An aileron on a drone's right wing is split at station 417 (mm from the centre line). The inner half is driven; design the outer half, which has to turn with it. y runs forward, z up.

- Hinge: 1.5 mm carbon pin at y 35, z 48.5, straight through; ±20°.
- Room: station 417 to 575. The wing's knuckles stand at 406 to 427 and 528 to 548, and its cove follows a radius round the pin of 3.6 at 417, falling to 2.4 at 575. The knuckles are round about the pin too, with a radius 0.5 less than the cove's.
- Link to the inner half: a 2 × 12 mm steel dowel at y 26, z 47.5, half in each.
- Shape: continues the wing's section to a trailing edge at y 10 at station 417 and y 20 at 575.
- Air load: 1.2 N, about 10 mm behind the hinge.
- The wing keeps its length from 20 to 60 °C; the aileron may not bind. The wing also bends in flight.
- 12 a year.

Twelve newton-millimetres is all the air asks, so weight and free movement decide the shape. It is a hollow PA12 shell with a 0.72 mm skin, printed in powder with the hinge upright so that the pin's holes come out round. Two 4.4 mm holes in the underside let the powder out.

The dowel lies 9 mm behind the pin and passes the torque to the inner half with about 1.3 N. A solid block round it holds the glue.

PA12 grows by about 0.1 mm per metre and kelvin, so 158 mm grows 0.6 mm over 40 K. I leave 1 mm at the outer end and on each side of the outer knuckle. The knuckle at the split gets only 0.5 mm, so that it locates the aileron along the pin.

The pin's holes are 1.8 mm, 0.3 over the pin, so that a bending wing doesn't pinch it. Rounded noses follow the cove with a 0.5 mm gap.

The part in CadQuery (millimetres):

```python
"""Outer aileron right."""

import math
import cadquery as cq

SKIN = 0.72
RIB = 0.72
EDGE, CAMBER, INCIDENCE = 0.9, 0.028, 2.5  # trailing edge
SEAMS = (230, 417, 607)
HINGE_Y, HINGE_Z = 35, 48.5
PANEL = [(SEAMS[0], 170, 2, 20.2), (SEAMS[1], 155, 10, 17.4), (SEAMS[2], 137, 22, 13.8)]
PLAY = 0.3
HINGE_GAP = 0.5
HINGE_LIP = 2.2
PIN_HOLE = 1.8
AILERON = (SEAMS[1], 575)
AILERON_KNUCKLES = [(406, 427), (528, 548)]
AILERON_NOSES = [(427, 528), (548, AILERON[1])]
AILERON_END_GAP = 1  # along the hinge: the aileron grows with heat, and the wing, bonded to its carbon, hardly does
POWDER_XS, POWDER_HOLE = (442, 562), 4.4  # ways out under the outer aileron
DOWEL, DOWEL_Y = 12, 26  # ties the aileron's halves
STEPS = 6
INNER_STEPS = 8


def half_depth(thick, f):
    """Half the thickness of a NACA four-digit section at the fraction f of its chord."""
    return 5 * thick * (0.2969 * math.sqrt(f) - 0.126 * f - 0.3516 * f**2 + 0.2843 * f**3 - 0.1036 * f**4) + EDGE / 2 * f


def cambered(row, y):
    """Height of the wing's mean line, which passes through the aileron hinge at every station."""
    _, le, te, _ = row

    def arch(at):
        f = (le - at) / (le - te)
        return CAMBER * (le - te) * f * (1 - f) * (4.9 - 2 * f)

    return HINGE_Z + (y - HINGE_Y) * math.tan(math.radians(INCIDENCE)) + arch(y) - arch(HINGE_Y)


def last_fraction(thick, least):
    """The part of a section's chord behind which less than least is left to each side."""
    return max(k / 1000 for k in range(300, 1001) if half_depth(thick, k / 1000) >= least)


def foil(row):
    """Points of a wing section, from the lower trailing edge round the nose."""
    x, le, te, thick = row
    points = []
    for k in range(-STEPS, STEPS + 1):
        f = (k / STEPS) ** 2
        y = le - (le - te) * f
        points.append(cq.Vector(x, y, cambered(row, y) + math.copysign(half_depth(thick, f), k)))
    return points


def spline(points):
    return cq.Edge.makeSpline(points, parameters=list(range(len(points))), scale=False)


def on_skin_curve(row, least):
    """Points of a wing section's outer curve itself, so that the wall under it comes out even."""
    curve, end = spline(foil(row)), math.sqrt(last_fraction(row[3], least))
    return [curve.positionAt(STEPS * (1 + end * k / INNER_STEPS), mode="parameter")
            for k in range(-INNER_STEPS, INNER_STEPS + 1)]


def moved_in(rings, depth, nose):
    """The points of both sections, moved in their own planes until they lie depth under the surface; the one on the leading edge goes further by nose."""
    first, last = rings
    out = []
    for ring in rings:
        points = []
        for k, p in enumerate(ring):
            chordwise = ring[min(k + 1, len(ring) - 1)] - ring[max(k - 1, 0)]
            shift = chordwise.cross(last[k] - first[k]).normalized() * -(depth + nose * (k == INNER_STEPS))
            flat = cq.Vector(0, shift.y, shift.z)
            points.append(p + flat * (shift.Length / flat.Length) ** 2)
        out.append(points)
    return out


def lofted(rings):
    wires = [cq.Wire.assembleEdges([spline(r), cq.Edge.makeLine(r[-1], r[0])]) for r in rings]
    return cq.Workplane(obj=cq.Solid.makeLoft(wires, True))


def wing_hinge_radius(x):
    a, b = PANEL[:2] if x <= SEAMS[1] else PANEL[1:]
    _, le, te, thick = [u + (v - u) * (x - a[0]) / (b[0] - a[0]) for u, v in zip(a, b)]
    return half_depth(thick, (le - HINGE_Y) / (le - te))


def wing_end_gap(x):
    """The middle knuckle locates the aileron along its pin; the other two and its ends leave it room to grow."""
    return HINGE_GAP if x in AILERON_KNUCKLES[0] else AILERON_END_GAP


def block(x0, x1, y0, y1):
    """A tall block, with y measured from the hinge."""
    return (cq.Workplane("XY", origin=(x0, HINGE_Y + y0, HINGE_Z - 15))
            .box(x1 - x0, y1 - y0, 30, centered=False))


def barrel(a, b, less=0):
    """A cone round the hinge, less than the wing's depth there."""
    return cq.Workplane(obj=cq.Solid.makeCone(
        wing_hinge_radius(a) - less, wing_hinge_radius(b) - less, b - a,
        cq.Vector(a, HINGE_Y, HINGE_Z), cq.Vector(1, 0, 0)))


def flap_zone():
    """What the flap keeps: round noses between the knuckles, and a cove behind each knuckle."""
    zone = block(AILERON[0] - 1, AILERON[1] - AILERON_END_GAP, -60, 0)
    for a, b in AILERON_NOSES:
        zone = zone.union(barrel(a + wing_end_gap(a), b - wing_end_gap(b), HINGE_GAP))
    for a, b in AILERON_KNUCKLES:
        a, b = a - wing_end_gap(a), b + wing_end_gap(b)
        zone = zone.cut(block(a, b, -HINGE_LIP, 1)).cut(barrel(a, b))
    return zone


def flap_room():
    """The flap's hollow: it reaches into each nose between two pin bearings."""
    room = block(AILERON[0] - 1, AILERON[1] - AILERON_END_GAP - RIB, -60, -PIN_HOLE)
    for a, b in AILERON_NOSES:
        room = room.union(block(a + 4, b - 4, -3, -RIB)).union(barrel(a + 4, b - 4, HINGE_GAP + RIB))
    for a, b in AILERON_KNUCKLES:
        room = room.cut(block(a - wing_end_gap(a) - RIB, b + wing_end_gap(b) + RIB, -wing_hinge_radius(a) - RIB, 1))
    return room


def make_outer_aileron_right():
    rows = PANEL[1:]
    inside = moved_in([on_skin_curve(r, SKIN + 0.3) for r in rows], SKIN, 0.15)
    room = (
        lofted(inside)
        .intersect(flap_room())
        .cut(block(SEAMS[1] - 7.5, SEAMS[1] + 7.5, DOWEL_Y - 2 - HINGE_Y, 0))
    )
    powder_holes = (
        cq.Workplane("XY", origin=(0, HINGE_Y - 3.6, HINGE_Z - 8))
        .pushPoints([(x, 0) for x in POWDER_XS])
        .circle(POWDER_HOLE / 2)
        .extrude(8)
    )
    pin_hole = (
        cq.Workplane("YZ", origin=(AILERON[0] - 1, HINGE_Y, HINGE_Z))
        .circle(PIN_HOLE / 2)
        .extrude(SEAMS[2] - AILERON[0])
    )
    dowel_hole = (
        cq.Workplane("YZ", origin=(SEAMS[1], DOWEL_Y, cambered(rows[0], DOWEL_Y)))
        .circle(2.2 / 2)
        .extrude(DOWEL / 2 + PLAY, both=True)
    )
    return (
        lofted([foil(r) for r in rows])
        .intersect(flap_zone())
        .cut(room)
        .cut(powder_holes)
        .cut(pin_hole)
        .cut(dowel_hole)
    )


result = make_outer_aileron_right()
```
